Behind the suction slot of a pool robot, the gap under the floor plate must be nearly closed, so that dirt is held at the slot instead of passing beneath the robot. The chassis offers a straight groove across the direction of travel, 250 mm long, 2.4 mm wide and 6 mm deep, whose mouth faces down 11 mm above the pool floor. The piece must give way to pebbles and tile edges at 11 m/min, must not carry any of the robot's few newtons of weight in water, lives in chlorinated water, and is needed 20,000 times a year.

The section is the same from end to end, so the lip is an extruded strip cut to length, with no mould to pay for. TPE bends over pebbles and springs back.

The upper part is 2.8 mm thick for a 2.4 mm groove. The squeeze holds it without glue or screws, and a worn lip pulls out. At 250.2 mm it is also a slight press fit lengthwise.

Below the groove the lip thins from 2.8 to 1.2 mm, so it bends near its edge and doesn't lever itself out. It leans back by about 2 mm, to trail as the robot drives forward.

The edge is drawn 2 mm above the floor. A lip that pressed on it could lift the robot off its tracks, as there are only a few newtons to hold it down. The price is that fine sand can still pass below it.

Fitted, the lip hangs lower than drawn. TPE keeps its volume, so what the groove squeezes from 2.8 to 2.4 mm grows taller: 6 × 2.4 / 2.8 = 5.1 mm of the strip fills the 6 mm depth. That puts the edge 0.9 mm lower, about 1.1 mm above the floor. It still carries no weight, but to get the 2 mm, the strip must be made 0.9 mm shorter at its top.

The part in build123d (millimetres):

```python
"""Wiper lip."""

import math
from build123d import *

Z = Vector(0, 0, 1)
FLOOR_Z = 17
WIPER_L = 250
WIPER_T = 2.4
WIPER_GAP = 2


def tan(degrees):
    return math.tan(math.radians(degrees))


def outline(corners, grow=0):
    """A closed wire through corners (u, v) or (u, v, radius), offset outward by grow."""
    spots = [Vector(*c[:2]) for c in corners]
    hand = math.copysign(1, sum(a.cross(b).Z for a, b in zip(spots, spots[1:] + spots[:1])))
    bends = []
    for k, corner in enumerate(corners):
        a, b = (spots[k] - spots[k - 1]).normalized(), (spots[(k + 1) % len(spots)] - spots[k]).normalized()
        spot = spots[k] + (a + b).cross(Z) * (hand * grow / (1 + a.dot(b)))
        if len(corner) < 3 or not corner[2]:
            bends.append([spot])
            continue
        turn = math.atan2(a.cross(b).Z, a.dot(b))
        r = max(corner[2] + grow * hand * math.copysign(1, turn), 0.2)
        run = r * math.tan(abs(turn) / 2)
        bends.append([spot - a * run, spot + (b - a).normalized() * (r / math.cos(turn / 2) - r), spot + b * run])
    edges = []
    for bend, after in zip(bends, bends[1:] + bends[:1]):
        edges += [Edge.make_three_point_arc(*bend)] if len(bend) == 3 else []
        edges += [Edge.make_line(bend[-1], after[0])] if (bend[-1] - after[0]).length > 1e-6 else []
    return Wire(edges)


def ruled(first, last):
    """The solid between two outlines with the same corners; its flat sides are true planes."""
    faces = Solid.make_loft([first, last], ruled=True).faces()
    return Solid(Shell([Face(Wire.make_polygon([e @ 0 for e in f.outer_wire().order_edges()])) if f.geom_type == GeomType.BSPLINE and f.is_planar else f for f in faces]))


def prism(corners, start, end, draft=0, plane=Plane.XY, grow=0):
    """The outline drawn from start to end along the plane's normal, narrowing by draft."""
    first = plane.offset(start) * outline(corners, grow)
    if not draft:
        return Solid.extrude(Face(first), plane.z_dir * (end - start))
    return ruled(first, plane.offset(end) * outline(corners, grow - abs(end - start) * tan(draft)))


def across(corners, start, end, draft=0, grow=0):
    """A prism along x, from corners (y, z)."""
    return prism(corners, start, end, draft, Plane.YZ, grow)


def wiper_section():
    return [(-WIPER_T / 2 - 0.2, FLOOR_Z), (WIPER_T / 2 + 0.2, FLOOR_Z), (WIPER_T / 2 + 0.2, FLOOR_Z - 7), (2.6, WIPER_GAP), (1.4, WIPER_GAP), (-WIPER_T / 2 - 0.2, FLOOR_Z - 7)]


with BuildPart() as wiper:
    add(across(wiper_section(), -WIPER_L / 2 - 0.1, WIPER_L / 2 + 0.1))

result = wiper.part
```
